If power fails, an operator must still be able to aim a robot's water cannon by turning its worm drives by hand, with up to 2.9 N m plus the drag of the unpowered gear motor, in wet gloves and spray. One design has to fit both drives: each has a 10 mm shaft end with a flat 4 mm from its axis that begins 2 mm from the fixed face behind it, but one shaft stands 10 mm out of that face and the other 20. The wheel turns along whenever the motor runs, and 400 are needed a year.

A knob turned from 6061 bar and anodised is light on the shaft and stands the spray.

The 10 mm bore runs right through the hub, so it takes the long shaft as well as the short one. An M4 grub screw, 5.5 mm from the fixed face, lands on the flat of both. The hub starts 1.5 mm off that face, so it never rubs as it turns.

The rim is 50 mm across. At full load that asks for 2.9 / 0.025 = 116 N before the motor's drag, which a wet glove may not hold, so aiming by hand at full load is to be tested. A small smooth rim has nothing to catch a sleeve while the motor drives it. A 20 mm neck holds it 28 mm off the face, which leaves room for fingers behind it. The rim's edges are bevelled by 2.5 mm, and the front is dished, with six 6 mm holes through its floor.

The model, in CadQuery:

```python
"""Handwheel. It turns about z; the fixed face behind it lies at z = 42, and the rim's front looks to +z."""

import cadquery as cq

EDGE = 0.5  # lead-in chamfer
WORM_STUB = 10
BARREL_ENDS = (-42, 55)
GRUB_Y = -47.5

hub, web, rim = -BARREL_ENDS[0] + 1.5, 70, 80
bore = WORM_STUB / 2

# Half the section, x is the radius
wheel = (
    cq.Workplane("XZ")
    .polyline([
        (10 - EDGE, hub),
        (10, hub + EDGE),
        (10, web),
        (45 / 2, web),
        (25, web + 2.5),
        (25, rim - 2.5),
        (45 / 2, rim),
        (39 / 2, rim),
        (34 / 2, rim - 5),
        (bore + EDGE, rim - 5),
        (bore, rim - 5 - EDGE),
        (bore, hub + EDGE),
        (bore + EDGE, hub),
    ])
    .close()
    .revolve(360, (0, 0), (0, 1))
)

# Ring of holes through the web
wheel = wheel.cut(
    cq.Workplane("XY", origin=(0, 0, web))
    .polarArray(27 / 2, 0, 360, 6)
    .circle(6 / 2)
    .extrude(rim - web)
)

# Grub screw hole, through one side of the hub
wheel = wheel.cut(
    cq.Workplane("YZ", origin=(0, 0, -GRUB_Y)).circle(4 / 2).extrude(10)
)

result = wheel
```
